A quadcopter's canopy closes the hull from above and carries the navigation modules. We need 10,000 a year for dry outdoor use. Datum: ground under the centre, x forward, z up, mm; arms at 45°, r along and s across.
- Lower hull: meets at z 141 along arms 39 wide at r 104 and 22 at r 164, with pods 41 across at r 180. At the hub its edge runs straight from x 72.4 at the nose and y ±72.4 at the flanks to shoulders 42 wide at r 104; the tail is flat at x −87.6. Its lip stands 1.2 high, 1.65 inside the outline.
- Screws: 2.2 mm tapping, from below, through hull pillars that end at z 146 at (91.3, 0), and at z 141 at (160, ±6.1) and (196.8, 0). The screws reach 4.8 above these ends.
- Motors at r 180: fixed base 28 across up to z 145.5, turning bell 28 across above it.
- Propellers: 241 circles about the motors; stay below z 165 under their tips.
- GPS module: screws x ±22, y ±16, seat z 159.5; it must see the sky.
- Compass: screws x −66, y ±9, seat z 152.
- Main board: top at z 143.6; a switch at (0, 60.2) pushes it up with 4 N.
- Electronics below need air.

The GPS has to receive through this cover, which rules out metal and carbon. PC-ABS is transparent to radio and survives knocks. I mould it in 1.5 mm walls with every feature along the vertical draw, so two mould halves are enough and no slides are needed.

All screw pillars grow down from the roof, 4.8 mm across at the tip with 1.6 mm pilots for the tapping screws. Sixteen of them close the hull, four hold the GPS and two the compass.

The motor holes are 30 mm across at their narrowest, 1 mm clear of the turning bell all round, and the recess for the fixed base is 29.2 mm. The canopy therefore lifts off over the motors.

Low ribs, 0.9 mm thick and 2.5 mm deep, stiffen the arms' roofs. One deeper rib reaches down to the main board at the switch, so that a push doesn't bend the board. Eleven slots in the nose let the warm air out.

The part in CadQuery (millimetres):

```python
"""Upper shell."""

import math
import cadquery as cq

ARM = 180
ARM_ANGLES = (45, 135, 225, 315)
WALL, DRAFT = 1.5, 1.0
BLEND = WALL / 2
SHUT_OFF = 4
SEAM, FLOOR = 141, 120.8
NOSE = 72.4
STEP = 104
STEP_RIM = 21
ARM_RIM = 19.5
NECK, NECK_RIM, ARM_END = 164, 11.1, 170
POD_R = 20.5
TAIL = -87.1
PLINTH_Y = 55.2
VENTS = 11
VENT_PITCH = 3.55
VENT_W = 1.2
KEY_POST_Y = 60.2
SHELL_SCREWS = [(91.3, 0, 146), (160, 6.1, SEAM), (160, -6.1, SEAM), (196.8, 0, SEAM)]
PILLAR_D = 4.8
SMALL_PILOT = 1.7
RIB = 0.9
UPPER_RIBS = (78, 116, 132, 148)
UPPER_RIB_H = 2.5
BAND, BAND_LEAN = 2.5, 3
TOP, ROOF_FALL, RIDGE_W = 168, 5, 9
ARM_TOP, ARM_FALL, ARM_TOP_W, STEP_TOP_W = 156, 0.1, 10, 11.5
CROWN_CORNER, CROWN_R = (62, 15), 46
TAIL_BREAK, TAIL_TOP_X, TAIL_TOP_W = (-78, 156), -40, 26
RING_H, RING_TOP, RING_TOP_R = 8, 153, 16.5
RING_HOLE_R, RING_HOLE_Z, BASE_ROOM_R = 15, 145.5, 14.6  # 1 mm clear of the turning bell
TOP_VENT_X, TOP_VENT_LONGEST, TOP_VENT_STEP = 58.5, 9, 1.2
BAY_DRAFT = 1.5
MAIN_Z = 142
MAIN_T = 1.6
MAIN_TAB = (10, 64)
GPS_Z = 159.5
GPS_PITCH = (44, 32)
COMPASS_AT = (-66, 0)
COMPASS_Z = 152
COMPASS_PITCH = 18


def tan(degrees):
    return math.tan(math.radians(degrees))


def polar(r, degrees):
    return r * math.cos(math.radians(degrees)), r * math.sin(math.radians(degrees))


def on_arm(r, s, z, angle=ARM_ANGLES[0]):
    c, n = polar(1, angle)
    return cq.Vector(r * c - s * n, r * n + s * c, z)


def top_z(r):
    return ARM_TOP + ARM_FALL * (STEP - r)


def facing(point, normal):
    return cq.Plane(cq.Vector(point), None, cq.Vector(normal))


def facet(a, b, c, inside=(0, 0, SEAM)):
    """The plane through three corners, facing away from inside."""
    a, b, c = cq.Vector(a), cq.Vector(b), cq.Vector(c)
    normal = (b - a).cross(c - a).normalized()
    return facing(a, normal if normal.dot(a - cq.Vector(inside)) > 0 else normal * -1)


def leaning(point, heading, draft):
    """An upright face that looks toward heading; a positive draft opens it upward."""
    return facing(point, (*polar(1, heading), -tan(draft)))


def level(z, way):
    return facing((0, 0, z), (0, 0, way))


def flipped(plane, sx=1, sy=1):
    o, n = plane.origin, plane.zDir
    return facing((sx * o.x, sy * o.y, o.z), (sx * n.x, sy * n.y, n.z))


def both_sides(*planes):
    return [flipped(p, sy=sy) for p in planes for sy in (1, -1)]


def behind(plane, shift=0):
    """All the room behind a plane that is first moved outward by shift."""
    size = 10 * ARM
    return cq.Workplane(plane).workplane(offset=shift).rect(size, size).extrude(-size)


def faceted(facets, wall=0, ends=(), blend=0):
    """A block trimmed by its facets, each moved in by wall, and by its open ends. blend rounds the edges between the facets."""
    block = cq.Workplane(origin=(0, 0, SEAM)).box(3 * ARM, 3 * ARM, 2 * SEAM)
    for plane in ends:
        block = block.intersect(behind(plane, blend))
    for plane in facets:
        block = block.intersect(behind(plane, -wall - blend))
    if blend:
        hollow = block.solids().val().shell([], blend)
        outer = max(hollow.Shells(), key=lambda s: s.Area())
        block = cq.Workplane(obj=cq.Solid.makeSolid(outer))
        for plane in ends:
            block = block.intersect(behind(plane))
    return block


def post(d, root, tip, at=(0, 0), draft=DRAFT / 2):
    """An upright boss or core pin: d across at its tip, thicker toward its root."""
    high = abs(tip - root)
    cone = cq.Solid.makeCone(d / 2 + high * tan(draft), d / 2, high, cq.Vector(*at, root), cq.Vector(0, 0, tip - root))
    return cq.Workplane(obj=cone)


def rib(length, t, root, tip, at=(0, 0), draft=DRAFT / 2):
    """An upright rib or pad: length by t at its tip, thicker toward its root."""
    grow = 2 * abs(tip - root) * tan(draft)
    return (
        cq.Workplane(origin=(*at, root))
        .rect(length + grow, t + grow)
        .workplane(offset=tip - root)
        .rect(length, t)
        .loft(ruled=True)
    )


def turned(profile, blend=0, corners=()):
    """A solid of revolution about z from its (radius, z) outline. blend rounds the corners whose numbers are listed."""
    sketch = cq.Sketch().polygon([*profile, profile[0]])
    for k in corners if blend else ():
        sketch = sketch.vertices(cq.selectors.NearestToPointSelector((*profile[k], 0))).fillet(blend).reset()
    return cq.Workplane("XZ").placeSketch(sketch).revolve(360, (0, 0, 0), (0, 1, 0))


def about_z(body, angle):
    return body.rotate((0, 0, 0), (0, 0, 1), angle)


def tail_face(draft=BAY_DRAFT):
    return leaning((TAIL - (SEAM - FLOOR) * tan(BAY_DRAFT), 0, SEAM), 180, draft)


def hull_corners():
    """The hull's tips beside the first arm, toward the nose and toward the side."""
    return [(cq.Vector(NOSE, 0, SEAM), -1), (cq.Vector(0, NOSE, SEAM), 1)]


def four_arms(shoulder, root, arm, wall, end, tail, blend):
    """The blocks of all four arms; the tail cuts the rear shoulders short."""
    inboard, outboard = leaning(on_arm(STEP / 3, 0, 0), 225, 0), leaning(on_arm(ARM_END, 0, 0), 45, 0)
    for sx, sy in ((1, 1), (1, -1), (-1, 1), (-1, -1)):
        for facets, cut in ((shoulder, [tail]), (root, [tail]), (arm, [])):
            start = inboard if cut else leaning(on_arm(STEP - 8, 0, 0), 225, 0)
            yield faceted([flipped(f, sx, sy) for f in facets] + cut, wall, [end, flipped(start, sx, sy), flipped(outboard, sx, sy)], blend)


def upper_skin(wall=0, bottom=SEAM, blend=0):
    """The canopy above the seam, or with wall the room inside it."""
    end, eave = level(bottom, -1), SEAM + BAND

    def band(a, b):
        out = facet(a, b, a + cq.Vector(0, 0, 1)).zDir
        return facing(a, out + cq.Vector(0, 0, tan(BAND_LEAN)))

    def lifted(p):
        return p + cq.Vector(0, 0, BAND)

    def ring_r(z):
        return POD_R - wall - (z - SEAM) * tan(BAND_LEAN)

    roof = facet(*(on_arm(r, s, top_z(r)) for r, s in ((STEP, 0), (NECK, 0), (NECK, 1))))
    step = leaning(on_arm(STEP, 0, SEAM), 45, -2 * DRAFT)
    shoulder, root, arm, crown = [roof, step], [roof, step], [roof], []
    for tip, way in hull_corners():
        corner, rim = on_arm(CROWN_CORNER[0], way * CROWN_CORNER[1], top_z(CROWN_CORNER[0])), on_arm(STEP, way * STEP_RIM, SEAM)
        wide, narrow = on_arm(STEP, way * ARM_RIM, SEAM), on_arm(NECK, way * NECK_RIM, SEAM)
        shoulder += [band(tip, rim), facet(lifted(tip), lifted(rim), corner)]
        root += [band(rim, on_arm(CROWN_CORNER[0], way * (STEP_RIM + 5), SEAM)), facet(corner, lifted(rim), on_arm(STEP, way * STEP_TOP_W, ARM_TOP))]
        arm += [band(wide, narrow), facet(lifted(wide), lifted(narrow), on_arm(STEP, way * ARM_TOP_W, ARM_TOP))]
        across = cq.Vector(-tip.y, tip.x, 0)
        crown += [band(tip, tip + across), facet(lifted(tip), lifted(tip) + across, corner)]
    crown.append(facet(*(on_arm(r, s, z) for r, s, z in ((CROWN_CORNER[0], 0, top_z(CROWN_CORNER[0])), (CROWN_R, 0, TOP), (CROWN_R, 1, TOP)))))
    ridge = [level(TOP, 1), *both_sides(facing((0, RIDGE_W / 2, TOP), (0, tan(ROOF_FALL), 1)))]
    rear, (break_x, break_z) = tail_face(-BAND_LEAN), TAIL_BREAK
    tail = [
        rear,
        *ridge,
        facet((rear.origin.x, 0, eave), (break_x, 0, break_z), (break_x, 1, break_z)),
        facet((break_x, 0, break_z), (TAIL_TOP_X, 0, TOP), (TAIL_TOP_X, 1, TOP)),
        *both_sides(
            leaning((0, PLINTH_Y + 1, SEAM), 90, -BAND_LEAN),
            facet((0, PLINTH_Y + 1, eave), (1, PLINTH_Y + 1, eave), (0, TAIL_TOP_W, TOP - 4)),
        ),
    ]
    bevel = SEAM + RING_H - 0.4 * wall

    skin = faceted([*ridge, *crown[:2], *(flipped(f, -1) for f in crown[:2]), *both_sides(*crown[2:], flipped(crown[4], -1))], wall, [end], blend)
    skin = skin.union(faceted(tail, wall, [end, leaning((-CROWN_R / 2, 0, 0), 0, 0)], blend))
    for block in four_arms(shoulder, root, arm, wall, end, rear, blend):
        skin = skin.union(block)
    ring = turned([(0, bottom), (ring_r(bottom), bottom), (ring_r(bevel), bevel), (RING_TOP_R - 0.4 * wall, RING_TOP - wall), (0, RING_TOP - wall)], blend, [2, 3])
    ring = about_z(ring, 180).translate((ARM, 0, 0))
    for a in ARM_ANGLES:
        skin = skin.union(about_z(ring, a))
    return skin


def gps_screws():
    return [(sx * GPS_PITCH[0] / 2, sy * GPS_PITCH[1] / 2) for sx in (1, -1) for sy in (1, -1)]


def compass_screws():
    return [(COMPASS_AT[0], COMPASS_AT[1] + way * COMPASS_PITCH / 2) for way in (1, -1)]


def ring_hole():
    return post(2 * RING_HOLE_R, RING_TOP + 1, RING_HOLE_Z, (ARM, 0), SHUT_OFF - 1)


def make_upper_shell():
    pillars = [((r, s), z, a) for a in ARM_ANGLES for r, s, z in SHELL_SCREWS]
    pillars += [(at, GPS_Z, 0) for at in gps_screws()] + [(at, COMPASS_Z, 0) for at in compass_screws()]

    fittings = rib(MAIN_TAB[0] - 2, RIB, TOP, MAIN_Z + MAIN_T, (0, KEY_POST_Y))  # backs the main board above its switch
    for at, z, a in pillars:
        fittings = fittings.union(about_z(post(PILLAR_D, TOP, z, at), a))
    for r in UPPER_RIBS:
        across = rib(RIB, 3 * STEP_RIM, TOP, top_z(r) - WALL - UPPER_RIB_H, (r, 0))
        for a in ARM_ANGLES:
            fittings = fittings.union(about_z(across, a))
    fittings = fittings.intersect(upper_skin(WALL / 2, SEAM - 1))

    pilots = cq.Workplane()
    for at, z, a in pillars:
        pilots = pilots.union(about_z(post(SMALL_PILOT - 0.1, z - 1, min(z + 10, TOP), at), a))
    pilots = pilots.intersect(upper_skin(WALL - 0.2, SEAM - 2))

    shell = upper_skin().cut(upper_skin(WALL, SEAM - 1, BLEND)).union(fittings).cut(pilots)
    base_room = post(2 * BASE_ROOM_R, SEAM - 1, RING_HOLE_Z + 1, (ARM, 0))
    for a in ARM_ANGLES:
        shell = shell.cut(about_z(ring_hole(), a)).cut(about_z(base_room, a))
    for k in range(-(VENTS // 2), VENTS // 2 + 1):
        long = TOP_VENT_LONGEST - abs(k) * TOP_VENT_STEP
        vent = cq.Workplane(origin=(TOP_VENT_X, k * VENT_PITCH, SEAM + BAND)).box(long, VENT_W, TOP - SEAM - BAND, centered=(False, True, False))
        shell = shell.cut(vent)
    return shell


result = make_upper_shell()
```
